Pupils plug a battery into a small quadcopter many times a day. The power socket hangs on two soldered wires, and this part must take the plugging force instead of them.
- Datum: the rear face of the socket's collar is x = 0, the frame plate's top is z = 0, and the socket's axis runs along x at y = 0, z = 6.2 (mm).
- Behind the collar is a boot with rounded ends, 5.2 wide, 4.0 high and 4 long, which may be glued. The collar is 6.6 x 5.8.
- The plug comes from -x. Allow 10 N by hand, in and out.
- The plate is 0.8 thick, with a 2.2 hole at x = -2.2 and a 2.4 hole at x = 2.2, for an ST2.2 x 4.5 tapping screw from below.
- Propeller blades pass on both sides, beyond y = ±6.5.
- Dry halls; 500 a year.

A ring round the boot takes the force in both directions: the collar bears on its face when the plug goes in, and the glue holds when it comes out. The ring is 2 mm long with 1 mm walls and 0.2 mm of room for glue. It is 7.4 mm wide, so it stays 2.8 mm from the blades on each side. Neither the collar nor the flight board passes through its 5.4 x 4.2 mm bore, so a closed ring would have to go onto the wires before they are soldered to the board. A 1.6 mm slit in the top lets the soldered wires, each 1.4 mm thick, in one after the other behind the boot; the clip then slides forward over the boot to the collar. The slit leaves about 27 mm² of glue, which 10 N loads to 0.4 MPa.

Under it a 4.4 mm square foot takes the tapping screw in a 1.7 mm pilot hole. Plugging in tips the clip about the foot's rear edge, 2.2 mm from the screw: 10 N x 6.2 / 2.2 = 28 N in the screw. Its 1.9 mm of full thread has about 13 mm² in shear, so 2 MPa.

When the plug is pulled, a toe reaching 3.6 mm forward lengthens the lever to 5.8 mm. A peg under the toe stops the clip turning about its single screw. The part is printed from PA12 powder, standing on its foot.

CAD program (FreeCAD, mm):

```python
"""Socket clip. Holds the power socket by its boot, so that plugging neither bends the solder joints nor brings it near a blade. x = 0 is the back of the collar."""

import FreeCAD as App
import Part
from FreeCAD import Vector

M2_HEAD_H = 2.0
ST22 = 2.2
ST22_PILOT = 1.7
PLATE_T = 0.8
Z_LOWER = M2_HEAD_H
Z_DECK = Z_LOWER + PLATE_T
LINK_X = -28.0
LINK_Z = 9.0
BOOT_STEPS = [(5.2, 4.0, 4.0), (4.0, 2.6, 3.0)]  # width, height, length
POWER_WIRE = 1.4
GLUE_PLAY = 0.2
LEAD_IN = 0.3
PEG_D, PEG_L = 2.0, 1.2  # in M2 clearance holes of the lower plate
CLIP_L, CLIP_WALL, CLIP_FOOT, TOE_L, TOE_H = 2.0, 1.0, 2 * ST22, 3.6, 1.6
CLIP_PEG, CLIP_SCREW = (LINK_X - CLIP_FOOT / 2, 0), (LINK_X + CLIP_FOOT / 2, 0)


def peg():
    pin = Part.makeCylinder(PEG_D / 2, PEG_L, Vector(0, 0, -PEG_L))
    rim = [e for e in pin.Edges if abs(e.CenterOfMass.z + PEG_L) < 1e-6]
    return pin.makeChamfer(LEAD_IN, rim)


def slot(width, height, z):
    r = height / 2
    y = width / 2 - r
    outline = Part.Wire([
        Part.LineSegment(Vector(0, -y, z - r), Vector(0, y, z - r)).toShape(),
        Part.Arc(Vector(0, y, z - r), Vector(0, y + r, z), Vector(0, y, z + r)).toShape(),
        Part.LineSegment(Vector(0, y, z + r), Vector(0, -y, z + r)).toShape(),
        Part.Arc(Vector(0, -y, z + r), Vector(0, -y - r, z), Vector(0, -y, z - r)).toShape(),
    ])
    return Part.Face(outline).extrude(Vector(CLIP_L, 0, 0))


w, h = (size + GLUE_PLAY for size in BOOT_STEPS[0][:2])
axis = LINK_Z - Z_DECK

foot = Part.makeBox(CLIP_FOOT, CLIP_FOOT, axis - h / 2, Vector(0, -CLIP_FOOT / 2, 0))
toe = Part.makeBox(TOE_L, CLIP_FOOT, TOE_H, Vector(-TOE_L, -CLIP_FOOT / 2, 0))

collar = slot(w + 2 * CLIP_WALL, h + 2 * CLIP_WALL, axis)
collar = collar.cut(slot(w, h, axis))
slit_w = POWER_WIRE + GLUE_PLAY
slit = Part.makeBox(CLIP_L, slit_w, h, Vector(0, -slit_w / 2, axis))  # slit for the soldered wires
collar = collar.cut(slit)

clip = foot.fuse(toe).fuse(collar).removeSplitter()
clip = clip.cut(Part.makeCylinder(ST22_PILOT / 2, axis, Vector(CLIP_SCREW[0] - LINK_X, 0, 0)))
clip = clip.fuse(peg().translated(Vector(CLIP_PEG[0] - LINK_X, 0, 0))).removeSplitter()

result = clip
Part.show(result)
```
